The claw of a prize crane hangs on a single 0.8 mm cord. Its body is a steel tube that holds a solenoid; this part closes the tube's top and takes the cord. We make 1,200 a year.

Datum: the tube's upper rim.
- Tube: 28 mm outside, 24 mm bore.
- Two 3.4 mm holes for M3 screws face each other through the 2 mm wall, 4 mm below the rim.
- The solenoid's pole piece lies in the bore, its top 8 mm below the rim, and must be kept from rising.
- The cord comes down on the axis and ends in a knot. Operators retie it on site.
- At the top of its travel the claw runs up against a brass disc, 18 mm across, centred on the cord.
- Load: 3.7 N working, 33 N if the winch stalls.
- The claw swings and twists, so the cord must not chafe. It is in full view.

All its surfaces are round about one axis, so this is a lathe part from bar, cross-drilled and tapped twice. Free-cutting steel machines quickly, and chrome gives it a bright, hard surface where the brass disc lands.

A disc, 28 mm across and 5 mm thick, covers the rim. Its top is flat out to 26 mm, so the whole 18 mm disc lands on it. Below it a 23.9 mm spigot enters the bore with 0.1 mm of play. The spigot is 8 mm long and ends on the pole piece, which it holds down.

The cord passes a 1.5 mm hole whose upper edge has a 0.75 mm radius, which opens it to 3 mm across. The lower edge has a radius of 0.3 mm, and both are polished. With a plain 45-degree flare and a square lower edge, a swinging cord would bend over the sharp corner at the flare's foot, and its knot would be pulled against another. Its knot sits in a pocket, 12 mm wide and 8 mm deep, under 5 mm of steel. To retie it, you take out two screws. The spigot's wall is almost 6 mm thick there, so an M3 x 5 screw has 3 mm of thread through the tube's wall.

The part in CadQuery (millimetres):

```python
"""Claw cap. Its top lies at z = 0; the tube's upper rim, the brief's datum, is at z = -5."""

import math
import cadquery as cq

M3 = 3
CLAW_D = 28
CLAW_BORE = 24
SPIGOT_D = CLAW_BORE - 0.1
CAP_H, CAP_SPIGOT, CAP_SCREW_Z, KNOT_D, KNOT_DEEP, CORD_HOLE = 5, 8, -9, 12, 8, 1.5
CAP_SCREWS = (150, 330)
MOUTH_R, KNOT_EDGE_R = 0.75, 0.3  # both polished: the cord bends over the first, and its knot bears on the second
POLE_TOP = -CAP_H - CAP_SPIGOT


def radial(degrees, z):
    """Sketch plane that looks outward from the claw's axis."""
    angle = math.radians(degrees)
    return cq.Plane(origin=(0, 0, z), xDir=(0, 0, 1), normal=(math.cos(angle), math.sin(angle), 0))


r, spigot, cord = CLAW_D / 2, SPIGOT_D / 2, CORD_HOLE / 2
knot_top = POLE_TOP + KNOT_DEEP
cap = (
    cq.Workplane("XZ")
    .moveTo(cord + MOUTH_R, 0)
    .lineTo(r - 1, 0)
    .lineTo(r, -1)
    .lineTo(r, -CAP_H)
    .lineTo(spigot, -CAP_H)
    .lineTo(spigot, POLE_TOP + 0.5)
    .lineTo(spigot - 0.5, POLE_TOP)
    .lineTo(KNOT_D / 2, POLE_TOP)
    .lineTo(KNOT_D / 2, knot_top)
    .lineTo(cord + KNOT_EDGE_R, knot_top)
    .tangentArcPoint((cord, knot_top + KNOT_EDGE_R), relative=False)
    .lineTo(cord, -MOUTH_R)
    .tangentArcPoint((cord + MOUTH_R, 0), relative=False)
    .close()
    .revolve(360, (0, 0, 0), (0, 1, 0))
)
for angle in CAP_SCREWS:
    cap = cap.cut(cq.Workplane(radial(angle, CAP_SCREW_Z)).circle(M3 / 2).extrude(CLAW_D))

result = cap
```
